The stator core of a 2 N·m servo motor is a stack of identical sheets, 41 mm long. Design the sheet. 2,500 motors are built a year.

- Rotor: 39 mm across, ten poles, 6,800 rpm, so 567 Hz in the core. Air gap 0.5 mm.
- Twelve coils, one a tooth: 54 turns of 0.45 mm wire, wound in place by a needle that needs a 1.8 mm lane. Paper 0.25 mm thick lines each slot.
- Housing: aluminium, bore 64 mm, heated to 160 °C for assembly. The core must stay tight at 140 °C.
- Two M3 set screws point inward at one corner, their tips 30 mm from the axis.
- The end insulators have three 1.56 mm pegs, 29.35 mm from the axis, 120° apart and in line with teeth.
- The stack must hold together while it is handled and wound.
- Torque on the core: 6.6 N·m at peak.

At 567 Hz eddy currents matter, so I use M270-35A, 0.35 mm thick. A 41 mm core takes 117 sheets, some 290,000 a year, which pays for a stamping die.

The bore is 40 mm and the teeth are 5.4 mm wide. Each side of the yoke carries half a tooth's flux, so it needs 2.7 mm; behind a slot it has 3.1 mm. The slot mouth is 3.2 mm, enough for the needle's lane. Copper fills about half of each coil's section.

The rim is 64.12 mm, ground as a pack. With both tolerances against it the fit is still 0.09 mm, while aluminium outgrows steel by 0.084 mm at 140 °C.

A 3.2 mm notch takes the set screws. It lies behind a tooth, where the flux parts to both sides. A floor 30 mm from the axis, where the screws' tips are now, leaves only 2.3 mm of steel from its corners to the slots' corners, 0.4 mm too little. So the floor is at 31 mm, which leaves 3.2 mm, and I ask the housing's designer for set screws 1 mm shorter, M3 x 4. Their tips still reach 1 mm into the notch.

Six half-sheared pegs, 1.5 mm across and 0.2 mm high, press into pits in the next sheet and join the pack without welds. Three holes grip the insulators' pegs. For the present pegs they would be 1.5 mm across, and they too would leave only 2.3 mm to the slots' corners. So they are 1.2 mm across and 30 mm from the axis, which leaves 2.8 mm. I ask the insulators' designer for 1.26 mm pegs at 30 mm; the insulators' rim, 30.7 mm from the axis, just has room for them.

The die is made once both designers have agreed, since this sheet doesn't take the present screws and pegs.

The part in build123d (millimetres):

```python
"""Stator lamination A."""

import math
from functools import cache
from build123d import *

SIZES = dict(  # frames A, B, C, D
    name=("A", "B", "C", "D"),
    stands_at=((0, 0), (2, 99), (1, 218), (-1, 372)),
    # Mounting face and shaft end, to IEC 60072
    square=(71, 89, 118, 154),
    crown=(0, 0, 4, 4),  # degrees by which each side falls away from its middle
    corner_r=(5, 6.5, 7.5, 8.5),
    flange=(8, 10, 11, 12),
    pilot_d=(60, 80, 110, 130),
    pilot_limits=((-0.007, 0.012), (-0.007, 0.012), (-0.009, 0.013), (-0.011, 0.014)),  # j6
    pilot_h=(2.5, 3, 3.5, 3.5),
    bolt_circle=(75, 100, 130, 165),
    bolt_slot=(2.5, 0, 0, 0),  # frame A also fits a circle of 80
    bolt_hole=(5.5, 7, 9, 12),
    tip_d=(11, 19, 24, 32),
    tip_limits=((0.001, 0.012), (0.002, 0.015), (0.002, 0.015), (0.002, 0.018)),  # k6
    tip=(23, 40, 50, 58),
    tip_thread=(4, 6, 8, 12),
    tip_thread_depth=(10, 16, 19, 28),  # DIN 332-D
    # Pockets inside the pilot
    rim_d=(None, 73.5, 100, 119),
    boss_z=(-2.5, 1.5, 1.5, 1.5),  # B to D: behind the shaft's shoulder, clear of a hub
    boss_d=(None, 46, 58, 62),
    boss_foot_d=(None, 48, 60, 100),
    pocket_floor=(None, 6, 7, 12),
    rib=(None, 4, 4.5, 6),
    # Body, rear housing and cover
    diagonal=(35, 44.5, 57.5, 74),  # from the axis to the floor of a corner relief
    cove_flat=(3.6, 8, 10, 8),
    cove_r=(5, 9, 4, 6),
    edge_r=(1.5, 2.5, 2, 3),
    relief=(2.5, 2.5, 3, 5),  # deeper behind the flange, for the mounting bolts
    relief_end=(26, 32, 38, 47),
    body_end=(80, 104, 112, 151),
    rear=(34, 34, 34, 9),
    cover_of=("A", "B", "C", "C"),
    cover_length=(32, 36, 35, 35),
    cover_d=(62, 80, 105, 105),
    cover_screw=(3, 4, 4, 4),
    cover_screw_length=(12, 14, 14, 14),
    cover_screw_at=((-19.5, 31), (-23.5, 39), (-31, 51.5), (-31, 51.5)),
    power_at=((-14, 41, 94.5), (-18, 50.5, 118.5), (-22, 65, 126.5), (-26, 74, 133)),
    stop_corner=(1, 2, 2, 1),  # which screw of the power receptacle has a pin on its head
    feedback_at=((13, 34.5), (10, 42.5), (6, 56), (6, 56)),
    swing=(((-290, 5), (-35, 180)),) * 3 + (((-300, 10), (-75, 100)),),  # of the power and the feedback elbow, up to a neighbour or their own stop
    tie=(3, 4, 5, 6),
    tie_length=(105, 130, 135, 150),
    tie_grip=(5, 6.5, 7.5, 8),  # thread engaged in the flange
    tie_at=((-31.5, 16.5), (-40, 21), (-52, 27.5), (-66, 36)),
    # Bearings and seal
    seal_d=(28, 35, 40, 55),
    seal_z=(2, 4, 5, 4),
    seal_width=(4, 5, 7, 7),
    collar_d=(18, 25, 30, 40),
    collar_fit=(0.02, 0.025, 0.035, 0.04),  # tight on the journal
    collar_z=(1, 0, 0, 3),  # on B and C the collar is the shoulder for a hub
    front_bearing=("6302", "6304", "6305", "6307"),  # 20,000 hours or more at the radial load and top speed
    rear_bearing=("6001", "6202", "6204", "6205"),
    wave=((0.3, 3, 5.2, 65), (0.4, 3.6, 5.4, 100), (0.5, 4, 7, 130), (0.6, 4, 7.6, 180)),  # strip, width, free height, newtons
    web_z=(None, None, 10.5, 15.5),  # inner face of the flange's wall; in A and B the hub fills the spigot
    clamp_plate=(2, 2, 2.5, 3),
    clamp_screw=(3, 3, 4, 5),
    clamp_screw_length=(8, 8, 10, 12),
    # Stator
    sheet=(0.35, 0.5, 0.5, 0.5),
    steel=("M270-35A", "M400-50A", "M400-50A", "M400-50A"),
    sheets=(117, 108, 110, 122),  # in the stator and in the rotor
    interlock=((1.5, 0.2), (1.5, 0.3), (2, 0.3), (2.5, 0.3)),  # half-sheared pegs that join the sheets to a pack: across, high
    stator_d=(64, 80, 106, 134),
    stator_bore=(40, 51, 66, 84),
    stack_end=(73.2, 96.5, 102, 114),
    tooth=(5.4, 7, 9.2, 12),
    shoe=(1.5, 1.7, 2, 2.5),
    slot_floor=(28, 35.2, 46.6, 59),
    slot_mouth=(3.2, 4, 5, 6),
    needle=(1.8, 2, 2.2, 2.6),  # room between two coils for the winding needle
    shrink_fit=(0.12, 0.14, 0.18, 0.22),  # at the least of its tolerance it still grips at about 140 C
    key_screw=((3, 4), (4, 6), (4, 6), (6, 10)),  # short on A, to leave steel for the flux beside their notch
    peg_hole=((1.2, 30), (1.5, 36.95), (2, 49.15), (2.5, 62.35)),  # for the coil formers' pegs: across, from the axis
    former_base=(1.2, 1.5, 1.8, 2),
    former_r=(0.6, 0.8, 1.2, 1.5),
    former_h=(7.4, 8.4, 10.9, 12.9),
    turns=(54, 55, 42, 33),  # they fill about half of a coil's section
    wire=(0.45, 0.56, 0.9, 1.32),
    pin_d=(0.6, 0.8, 1, 1.4),
    lead_d=(1.5, 1.5, 2, 2.6),
    header=((5, 1, 16), (5, 1, 16), (7.5, 1.8, 41), (7.5, 1.8, 41)),  # pitch, pin, amperes
    track=(1.6, 3, 5, 8),
    stub=(1.6, 2, 2.6, 3.3),  # the tracks at the pins
    track_r=(24.4, 31, 40.7, 51.5),
    plug_r=(24, 31.2, 40.7, 44),
    # Rotor
    air_gap=(0.5, 0.5, 0.7, 0.8),
    shoulder_d=(21, 27, 32, 44),
    core_bore=(16, 21, 27, 36),
    core_key=((3, 1), (3, 1), (4, 1.5), (4, 1.5)),  # a tab in the bore of each sheet: wide, high
    plate_fit=(0.04, 0.04, 0.04, 0.06),  # the stainless balance plates stay tight on a hot shaft
    neck_d=(15, 20, 26, 32),
    core_hub=(1.2, 2, 3, 4),
    bridge=(0.6, 0.8, 1, 1),
    magnet_lip=(0.9, 1, 1.1, 1.1),
    lip_reach=(1.1, 1.15, 1.25, 1.2),  # over a magnet; the mouth between two lips is sized for low cogging
    magnet_depth=(8.8, 11, 14, 17),
    magnet=(5, 6, 7.5, 9),
    magnet_length=(40.5, 53.5, 54.5, 60.5),
    # Ratings on 400 V, in air of 40 C and bolted to an aluminium plate; peak torque takes four times the lasting current
    torque=(2, 4, 8, 16),
    peak=(6.6, 13.4, 26.7, 50),
    rpm=(6800, 4000, 4000, 3600),
    amps=(2.4, 2.8, 5.6, 10),
    radial_load=(360, 720, 820, 1510),
    grams=(2000, 3700, 6900, 13000),
)
BEARINGS = {
    **{"6001": (12, 28, 8), "6202": (15, 35, 11), "6204": (20, 47, 14), "6205": (25, 52, 15)},
    **{"6302": (15, 42, 13), "6304": (20, 52, 15), "6305": (25, 62, 17), "6307": (35, 80, 21)},
}
CLEARANCE = {2.5: 2.8, 3: 3.4, 4: 4.5, 5: 5.5, 6: 6.6}
CAP_HEAD = {2.5: 4.5, 3: 5.5, 4: 7, 5: 8.5, 6: 10}
SPIGOT = 5
SPIGOT_WALL = 2.7
PACK_FIT = 0.02
CORE_FIT = 0.05
LAND = 1
CLAMP_GAP = 0.2
REAR_WEB = 3.5
WAVE_GAP = 3
TEETH = 12
STATOR_TURN = 15
KEY_ANGLE = -45
KEY_PLAY = 0.2
BALANCE_PLATE = 3
DISH = 0.4
KEYWAY_ROOM = 0.2
GLUE = 0.05
LINER = 0.25
CUFF = 2.5
STACK_SHOULDER = 1
BOARD = 1.6
TAIL_ANGLE = 7.5
POT_COVER = 2.5
HEADER_H = 16.5
PLUG_H = 9
PLUG_FOOT = 1.5
RESOLVER_L = 16
RESOLVER_PILOT = 2.5
THREAD_END = 7
EARTH_ANGLE = -45
UP = (Align.CENTER, Align.CENTER, Align.MIN)


def lean(depth, angle):
    return depth * math.tan(math.radians(angle))


def polar(r, angle):
    return r * math.cos(math.radians(angle)), r * math.sin(math.radians(angle))


def pinwheel(x, y):
    return [(x, y), (-y, x), (-x, -y), (y, -x)]


class Frame:
    """The sizes of one frame, and those that follow from them."""

    def __init__(self, k):
        (  # in the order of SIZES
            self.name, self.stands_at,
            self.square, self.crown, self.corner_r, self.flange, self.pilot_d, self.pilot_limits, self.pilot_h, self.bolt_circle, self.bolt_slot, self.bolt_hole,
            self.tip_d, self.tip_limits, self.tip, self.tip_thread, self.tip_thread_depth,
            self.rim_d, self.boss_z, self.boss_d, self.boss_foot_d, self.pocket_floor, self.rib,
            self.diagonal, self.cove_flat, self.cove_r, self.edge_r, self.relief, self.relief_end, self.body_end, self.rear,
            self.cover_of, self.cover_length, self.cover_d, self.cover_screw, self.cover_screw_length, self.cover_screw_at,
            self.power_at, self.stop_corner, self.feedback_at, self.swing, self.tie, self.tie_length, self.tie_grip, self.tie_at,
            self.seal_d, self.seal_z, self.seal_width, self.collar_d, self.collar_fit, self.collar_z,
            self.front_bearing, self.rear_bearing, self.wave, self.web_z, self.clamp_plate, self.clamp_screw, self.clamp_screw_length,
            self.sheet, self.steel, self.sheets, self.interlock, self.stator_d, self.stator_bore, self.stack_end,
            self.tooth, self.shoe, self.slot_floor, self.slot_mouth, self.needle, self.shrink_fit, self.key_screw, self.peg_hole,
            self.former_base, self.former_r, self.former_h, self.turns, self.wire, self.pin_d, self.lead_d,
            self.header, self.track, self.stub, self.track_r, self.plug_r,
            self.air_gap, self.shoulder_d, self.core_bore, self.core_key, self.plate_fit, self.neck_d, self.core_hub, self.bridge,
            self.magnet_lip, self.lip_reach, self.magnet_depth, self.magnet, self.magnet_length,
            self.torque, self.peak, self.rpm, self.amps, self.radial_load, self.grams,
        ) = [row[k] for row in SIZES.values()]
        self.half = self.square / 2
        self.pilot_mid = self.pilot_d + sum(self.pilot_limits) / 2
        self.tip_mid = self.tip_d + sum(self.tip_limits) / 2
        self.body = self.body_end - self.flange
        self.rear_end = self.body_end + self.rear
        self.front_seat_d = self.stator_d - 4
        self.body_bore = self.stator_d - 5
        self.cover_seat_d = SIZES["stator_d"][SIZES["name"].index(self.cover_of)] - 4
        self.bolts = [polar(self.bolt_circle / 2, a) for a in (45, 135, 225, 315)]
        self.lifted = self.name == "D"
        x, y = self.tie_at
        self.ties = [(x, y), (x, -y), (-x, -y), (-x, y)] if self.lifted else pinwheel(x, y)
        self.tie_seat = self.flange - self.tie_grip + self.tie_length
        self.tie_void = CLEARANCE[self.tie] + 0.3
        self.tie_pocket_r = CAP_HEAD[self.tie] / 2 + 0.6
        self.cover_screws = pinwheel(*self.cover_screw_at)
        # front bearing
        self.journal_d, self.front_d, self.front_w = BEARINGS[self.front_bearing]
        self.seal_end = self.seal_z + self.seal_width
        self.front_z = self.seal_end + LAND
        self.front_end = self.front_z + self.front_w
        self.hub_end = self.front_end - CLAMP_GAP
        self.clamp_r = self.front_d / 2 + self.clamp_screw + 0.5
        self.clamp_d = 2 * self.clamp_r + 3 * self.clamp_screw
        self.clamp_bore = self.front_d - 6
        self.hub_r = self.clamp_r + self.clamp_screw + 1
        self.clamp_screws = pinwheel(self.clamp_r, 0)
        self.clamp_grip = self.clamp_screw_length - self.clamp_plate - CLAMP_GAP
        # rear bearing, from the rear housing's front face; resolver and shaft end, from the mounting face
        self.rear_journal_d, self.rear_d, self.rear_w = BEARINGS[self.rear_bearing]
        self.deck = self.rear + SPIGOT
        self.wave_floor = self.rear - 4
        self.rear_z = self.wave_floor - WAVE_GAP - self.rear_w
        self.rear_hub_z = self.rear_z - 1
        self.rear_hole_d = min(self.rear_d - 7, 30)
        self.room_r = self.stator_d / 2 - SPIGOT_WALL
        self.earth_x, self.earth_z = 6 - self.room_r, max(self.rear_hub_z + 2, -3)
        self.resolver_z = self.body_end + self.deck - RESOLVER_PILOT
        self.shaft_end = self.resolver_z + RESOLVER_L + THREAD_END
        self.outer_earth = polar(self.cover_d / 2 - 8, EARTH_ANGLE)
        # stator
        self.stack = round(self.sheet * self.sheets, 2)
        self.stack_z = round(self.stack_end - self.stack, 2)
        self.shoe_x = self.stator_bore / 2 + self.shoe
        self.key_z = [round(self.stack_z + self.stack * k / 4) for k in (1, 3)]
        self.step_r, self.step = self.stator_d / 2 - STACK_SHOULDER, self.former_base + 0.3
        self.former_d = 2 * self.step_r - 0.6
        self.yoke_r = (self.slot_floor + self.former_d / 2) / 2
        self.cap = CUFF + self.former_r
        self.coil_span = self.shoe_x + 2 * LINER + GLUE, self.slot_floor - LINER
        self.guard_h = round(self.cap + self.coil_build(self.coil_span[0]) + 0.3, 1)
        self.wall_r = self.slot_floor + self.former_base
        self.pin_r = round((self.stator_bore / 2 + self.shoe_x / math.cos(math.radians(TAIL_ANGLE))) / 2, 2)
        self.board_z = self.stack_end + self.former_h
        self.board_d = 2 * self.slot_floor + 1.2
        self.board_bore = round(2 * polar(self.pin_r, TAIL_ANGLE)[0] - self.stub - 1.2, 1)
        self.bead_r = self.slot_floor - self.needle / 2
        self.pot_end = self.board_z + BOARD + POT_COVER
        self.pot_r = min(self.body_bore / 2 - 0.2, self.wall_r + 0.8)
        self.header_end = self.board_z + BOARD + HEADER_H
        self.plug_z = self.header_end if self.lifted else self.rear_end - REAR_WEB - PLUG_FOOT - PLUG_H  # on the housing it stops short of the header's floor
        self.spigot_bored = self.pot_r > self.room_r - 1
        # rotor
        self.rotor_d = self.stator_bore - 2 * self.air_gap
        self.magnet_top = self.rotor_d / 2 - self.magnet_lip - self.magnet**2 / 4 / self.rotor_d
        self.pole_r = round(self.rotor_d / 2 - 0.45 * self.magnet_depth, 1)
        self.plate_z = self.stack_z - BALANCE_PLATE + DISH
        self.plate_bore = self.core_bore + CORE_FIT - self.plate_fit
        self.dish_r = self.pole_r + self.interlock[0] / 2 + 0.5
        self.keyway_floor = self.core_bore / 2 - self.core_key[1] - KEYWAY_ROOM

    def half_slot(self, x):
        """Half a tooth pitch, x from the axis."""
        return lean(x, 180 / TEETH)

    def coil_build(self, x):
        """How thick a coil is, x from the axis."""
        return self.half_slot(x) - self.needle / 2 - self.tooth / 2 - LINER


A, B, C, D = (Frame(k) for k in range(4))


def interlocked(f, blank, spots):
    """A sheet with a pit below and a peg above at each spot; the die presses its pegs into the pits of the next."""
    d, h = f.interlock
    with BuildPart() as sheet:
        extrude(blank, f.sheet)
        with Locations(spots):
            Cylinder(d / 2, h, align=UP, mode=Mode.SUBTRACT)
        with Locations([(x, y, f.sheet) for x, y in spots]):
            Cylinder((d + PACK_FIT) / 2, h, align=UP)
    return sheet.part


def stator_slot(f):
    """One slot, between two teeth, with its middle on x."""
    mouth = [(f.stator_bore / 2 - 1, -f.slot_mouth / 2), ((f.shoe_x - f.slot_mouth / 2 * math.sin(math.pi / TEETH)) / math.cos(math.pi / TEETH), -f.slot_mouth / 2)]
    flank = [Vector(x, f.tooth / 2).rotate(Axis.Z, -180 / TEETH) for x in (f.shoe_x, f.slot_floor)]
    half = mouth + [(p.X, p.Y) for p in flank]
    return half + [(f.slot_floor / math.cos(math.pi / TEETH), 0)] + [(x, -y) for x, y in half[::-1]]


def stator_interlocks(f):
    return [polar(f.yoke_r, 30 + 60 * k) for k in range(6)]


def former_pegs(f):
    return [polar(f.peg_hole[1], 120 * k) for k in range(3)]


def stator_keyway(f):
    """The notch for the tips of the key screws."""
    floor, half = f.diagonal - f.key_screw[1], (f.key_screw[0] + KEY_PLAY) / 2
    corners = [(floor, -half), (f.stator_d / 2 + 1, -half), (f.stator_d / 2 + 1, half), (floor, half)]
    return [tuple(Vector(c).rotate(Axis.Z, KEY_ANGLE - STATOR_TURN))[:2] for c in corners]


@cache
def make_stator_lamination(f):
    with BuildSketch() as blank:
        Circle((f.stator_d + f.shrink_fit) / 2)
        Circle(f.stator_bore / 2, mode=Mode.SUBTRACT)
        with PolarLocations(0, TEETH, 180 / TEETH):
            Polygon(*stator_slot(f), align=None, mode=Mode.SUBTRACT)
        Polygon(*stator_keyway(f), align=None, mode=Mode.SUBTRACT)
        with Locations(former_pegs(f)):
            Circle(f.peg_hole[0] / 2, mode=Mode.SUBTRACT)
    return interlocked(f, blank.sketch, stator_interlocks(f))


result = make_stator_lamination(A)
```
